Air at up to 6 bar drives this double-acting piston in a 32 mm cylinder. Depths run back from the cylinder's front wall, with the piston fully back; sizes in mm.
- Stops: the front wall at 0 and the cap's 21 mm boss at 17.8; travel 5.3.
- Air enters by 1.5 mm holes in the cylinder's side, centred at 1 and 17.8, and must never be shut off.
- A steel stem, 15.94 across, enters from the front and ends at 9.8; O-ring 16 x 1 round it.
- A 9.94 tube, with its own O-ring 8 x 1 that seals in the piston's bore, passes through. Its hexagonal collar, 12 across flats, lies from 14.8 to 17.6 and clamps the piston against the stem with 2,500 N.
- The stem and the tube guide the piston.
- It carries a split magnet ring 31.5 x 22 x 3.5 and a seal 26 x 32 x 2.
- 1,000 a year.

Stem and tube already guide the piston, so its rim should not touch the cylinder. I make it 31.85 mm, which leaves 0.075 mm all round, and let only the seal bear. It is turned from 6061 with rim, grooves, socket and bore in one chucking, then hard anodised.

The two stops set the length at 12.5 mm. Bosses 21 mm across and 1.5 mm long take the stops at both ends. They hold the rim back, so air from the side holes always reaches the face around them.

The stem sits in a socket 4.5 mm deep and the collar in a recess 3 mm deep, which leaves a 5 mm web between them. The collar bears on about 36 mm², so 2,500 N presses at 69 MPa, safe on this alloy. The O-ring's groove is in the socket wall, where it stops air from creeping past the stem. Magnet and seal have separate grooves, magnet in front.

The model, in CadQuery:

```python
"""Piston. Origin: the front face, 5.3 behind the cylinder's front wall when fully back; z points forward."""

import cadquery as cq

RUN = 0.06  # play of a sliding fit, taken off the shaft
BREAK = 0.3  # small lead-in chamfer
GLAND_W = {1: 1.3, 1.5: 2}  # groove width by O-ring cord
SQUEEZE = 0.2  # of the O-rings, which all stand still
PACKING_PLAY = 0.4
GUIDE_D = 62
STEM_D = 16
PISTON_D, PISTON_L, PISTON_BOSS, PISTON_BOSS_L = 31.85, 12.5, 21, 1.5
SOCKET_DEPTH, COLLAR_ROOM, COLLAR_L = 4.5, 18, 3
MAGNET, MAGNET_Z = (31.5, 22, 3.5), 2.5  # outside, bore, width
MAGNET_PLAY = 0.2
PISTON_SEAL, PISTON_SEAL_Z = (26, 32, 2), 7.2
STEM_GASKET, STEM_GASKET_Z = (16, 1), 1.5  # O-rings: bore and cord; in a groove of the socket
TUBE_THREAD = 10


def half_section(*outline):
    """The half section of a turned piece from its corners, as (diameter, z)."""
    return cq.Workplane("XZ").polyline([(d / 2, z) for d, z in outline]).close()


def gland(sealed, ring, z, inside=False):
    """An O-ring's groove as (root diameter, front, width); sealed is the diameter that the ring bears on."""
    room = ring[1] * (1 - SQUEEZE)
    return round(sealed + (2 * room if inside else -2 * room), 1), z, GLAND_W[ring[1]]


def packing_gland(packing, z, inside=False):
    """A packing's groove as (root diameter, front, width)."""
    bore, outside, width = packing
    return outside if inside else bore, z, width + PACKING_PLAY


def inner_groove(d, z, width):
    return cq.Workplane("XY", origin=(0, 0, -z)).circle(d / 2).extrude(-width)


def outer_groove(d, z, width):
    return half_section((d, -z), (GUIDE_D, -z), (GUIDE_D, -z - width), (d, -z - width)).revolve(360, (0, 0, 0), (0, 1, 0))


MAGNET_GROOVE = (MAGNET[1], MAGNET_Z, MAGNET[2] + MAGNET_PLAY)
PISTON_GLAND = packing_gland(PISTON_SEAL, PISTON_SEAL_Z)
SOCKET_GLAND = gland(STEM_D - RUN, STEM_GASKET, STEM_GASKET_Z, inside=True)

front, rear, web = PISTON_BOSS_L, PISTON_L - PISTON_BOSS_L, PISTON_L - COLLAR_L
piston = (
    half_section(
        (STEM_D + 2 * BREAK, 0), (PISTON_BOSS, 0), (PISTON_BOSS, -front), (PISTON_D - 2 * BREAK, -front), (PISTON_D, -front - BREAK),
        (PISTON_D, BREAK - rear), (PISTON_D - 2 * BREAK, -rear), (PISTON_BOSS, -rear), (PISTON_BOSS, -PISTON_L),
        (COLLAR_ROOM, -PISTON_L), (COLLAR_ROOM, -web), (TUBE_THREAD + 2 * BREAK, -web), (TUBE_THREAD, BREAK - web),
        (TUBE_THREAD, -SOCKET_DEPTH), (STEM_D, -SOCKET_DEPTH), (STEM_D, -BREAK))
    .revolve(360, (0, 0, 0), (0, 1, 0))
    .cut(inner_groove(*SOCKET_GLAND))
    .cut(outer_groove(*MAGNET_GROOVE))
    .cut(outer_groove(*PISTON_GLAND))
)

result = piston
```
